Design the fixed abutment against which the lift's belt is tensioned. The servo sits on a sliding plate, and a fitter must be able to draw that plate rearward in small steps with a spanner and have it stay there.

The datum is the rear edge and the top face of the lift plate, on its middle line. The sliding plate lies on the same face and is 8 thick. Its rear edge stands 14.6 in front of the datum edge and moves 3 either way. It has two M4 threads in that edge, 38 to each side and 4 above the face. The lift plate has a window for the motor that ends 11.6 in front of the datum edge, so only the strip behind it can carry your part. A switchgear panel stands 8 behind the edge.

The belt's working pull is 0.64 N m / 15.9 mm ≈ 40 N, with the pretension on top. It's dry and inside the covers. 60 a year.

Two draw screws through a fixed bar pull the motor plate back, and their heads bear on the bar's rear face. Turned evenly, they also keep the plate square to the belt.

The forces are small, so the bar is 6061 flat bar of 10 x 8 mm, sawn to 90 and anodised. Only the holes need work. Ten millimetres fit on the 11.6 mm strip behind the window. With the bar flush with the rear edge, 1.6 mm still remain to the motor plate when it is fully back.

At 8 mm the bar is as high as the motor plate, so the draw screws' 4.5 mm holes lie at mid-height, in line with the threads 38 mm from the middle.

Two M4 screws hold the bar down, 25 mm from the middle. That is 13 mm inside the draw screws, so the crossing holes keep 13 − 4.5 = 8.5 mm of metal between them.

The model, in CadQuery:

```python
"""Tension bar. The origin is the middle of its underside, 5 in front of the lift plate's rear edge; +y points rearward."""

import cadquery as cq

CLEAR = {3: 3.4, 4: 4.5, 5: 5.5, 6: 6.6, 8: 9}
MOTOR_PLATE = (124, 64, 8)
TENSION_BAR, DRAW_SCREW_X = (90, 10, MOTOR_PLATE[2]), (-38, 38)
TENSION_BAR_HOLES = [(-25, 0), (25, 0)]

bar = (
    cq.Workplane("XY")
    .box(*TENSION_BAR, centered=(True, True, False))
    .faces(">Z")
    .workplane(centerOption="CenterOfBoundBox")
    .pushPoints(TENSION_BAR_HOLES)
    .hole(CLEAR[4])
    .faces(">Y")
    .workplane(centerOption="CenterOfBoundBox")
    .pushPoints([(x, 0) for x in DRAW_SCREW_X])
    .hole(CLEAR[4])
)

result = bar
```
